Air should enter our robot vacuum's inlet close to the floor. We need a soft surround for the inlet that does this without pushing crumbs ahead of it.

The inlet block is rigid ABS. Its flat underside is at z 11 above the floor, 73 mm wide and 25.2 mm from front to rear. The opening in it is 68 wide and runs from 3.3 to 23.2 mm behind the block's front edge. A separate wiping lip already closes the rear, 30 mm behind that edge, so leave that side alone.

The robot drives forward at 0.32 m/s over hard floors and short rugs, and crosses door bars up to 10 mm high. Suction is up to 1,400 Pa.

Anything rigid this close to the floor would catch on a door bar, so the skirt is moulded in TPE. It is a U: a flange 1 mm thick, bonded to the block's underside, with blades 1.2 mm thick along the front and both sides. The rear stays open towards the lip. The flange's underside lies at z 10, level with the highest bar, but the folded blades lie between the two. They are up to 1.2 mm thick, so bars over 8.8 mm squeeze them, and the highest lifts the robot by up to 1.2 mm; its sprung wheels stay on the floor.

The blades have different jobs. The front one ends 5.5 mm above the floor, so crumbs pass under it. The side ones end at 3.5 mm, since little has to enter there and a lower edge draws more of the air from the front. Their front corners slope up over nearly 8 mm, to z 7.7, so a bar up to that height bends them gradually; a higher one also meets the upright edge above, 2.3 mm of soft TPE. The flange's opening is 0.2 mm wider than the inlet and starts just ahead of it, so no soft edge hangs in the airflow. The mould parts at the bonded face, which comes out flat.

The part in FreeCAD (millimetres):

```python
"""Mouth skirt. Three soft blades on a flange: they keep the air close to the floor, and fold over a sill.

The origin is on the floor under the robot's centre, and forward is -y; the inlet block's front edge lies at y -40.6."""

import math
import FreeCAD as App
import Part
from FreeCAD import Vector

WALL = 2.5
DRAFT = 1
FAR = 170  # beyond the body
BELLY_Z = 11
INLET_W = 68
MOUTH_Y = (-41, -15)
APRON_Z, APRON_T = (5.5, 3.5), 1  # the mouth's soft skirt ends so high in front and at the sides


def prism(x0, x1, y0, y1, start, end, angle=DRAFT):
    """The rectangle at height start, extruded down to end; it narrows by the draft angle on the way."""
    inset = (start - end) * math.tan(math.radians(angle))
    # the wedge narrows along its y axis, which is then turned to point down
    wedge = Part.makeWedge(x0, -start, y0, y0 + inset, x0 + inset,
                           x1, -end, y1, y1 - inset, x1 - inset)
    return wedge.rotated(Vector(0, 0, 0), Vector(1, 0, 0), -90)


half, toe, heel, under = INLET_W / 2 + WALL - 0.2, MOUTH_Y[0] + 0.5, MOUTH_Y[1] - 0.5, BELLY_Z - APRON_T

# side blades, with their front ends cut at a slope
corners = [(toe, under), (toe, under - 1), (toe + 10, APRON_Z[1]), (heel + 1, APRON_Z[1]), (heel + 1, under)]
outline = Part.makePolygon([Vector(-FAR, y, z) for y, z in corners + corners[:1]])
side = Part.Face(outline).extrude(Vector(2 * FAR, 0, 0))
blades = [
    prism(x0, x0 + APRON_T + 0.2, toe + 2.4, heel, under, APRON_Z[1]).common(side)
    for x0 in (half - APRON_T - 0.2, -half)
]

# flange, open at the back
flange = Part.makeBox(2 * half, heel - toe, APRON_T, Vector(-half, toe, under))
opening = Part.makeBox(INLET_W + 0.2, -(toe + 3), APRON_T, Vector(-INLET_W / 2 - 0.1, toe + 3, under))
flange = flange.cut(opening)

front = prism(-half, half, toe, toe + APRON_T + 0.2, under, APRON_Z[0])
skirt = flange.multiFuse([front] + blades).removeSplitter()

result = skirt
Part.show(result)
```
